A trolley's upright rear panel carries a handrail and would bend without a brace on each side. 300 braces a year.

Datum: the panel's front face; heights from the floor.
- The panel is 4 mm steel and reaches up to 617 mm. Rail sockets sit on its back from 541 to 617 mm. The rail may be pushed with 500 N at 1,040 mm, shared by both sides.
- The brace stands against the outside of a battery tray's wall, with M6 threads 60 and 115 mm forward, 244 mm up. The button heads are 3.3 mm high.
- A sheet cover passes 8 mm outside that wall. Its M6 thumb screw needs a thread 17 mm forward, 226 mm up.
- The chassis top is at 207 mm.
- Panel and braces come off together for service.

The 8 mm between tray and cover sets the thickness: 4 mm of plate and a 3.3 mm screw head just fit. All the stiffness must come from the shape in the plane.

The plate is therefore 135 mm deep at the foot and tapers to 30 mm at 600 mm, with its straight rear edge along the panel. At the socket's lower end it is still 48 mm deep. Half the push gives 250 x 499 = 125 N m there, or 80 MPa in S355.

At the foot the same push makes 199 N m, which the two screws, 55 mm apart, hold with 3.6 kN each. Their 7 mm holes allow for the weldment's spread.

The lower edge is at 212 mm, 5 mm above the chassis. A drilled 8.75 mm hole takes a clinch nut for the cover's thumb screw. The outline is laser-cut, and the free corners are rounded to 10 mm.

CAD program (build123d, mm):

```python
"""Gusset."""

from build123d import *

PLATE = 4
TRAY_SCREWS = ((-60, 244), (-115, 244))
GUSSET = ((0, 212), (-135, 212), (-135, 265), (-30, 600), (0, 600))
HOOD_SCREW_X = -17
HOOD_SCREW_Z = 226
CLINCH_HOLE = 8.75  # for an M6 clinch nut

with BuildPart() as gusset:
    with BuildSketch(Plane.XZ) as outline:
        Polygon(*GUSSET[::-1], align=None)
        fillet(outline.vertices().filter_by(lambda v: v.X < -1), 10)
        with Locations(*TRAY_SCREWS):
            Circle(3.5, mode=Mode.SUBTRACT)
        with Locations((HOOD_SCREW_X, HOOD_SCREW_Z)):
            Circle(CLINCH_HOLE / 2, mode=Mode.SUBTRACT)
    extrude(amount=PLATE / 2, both=True)

result = gusset.part
```
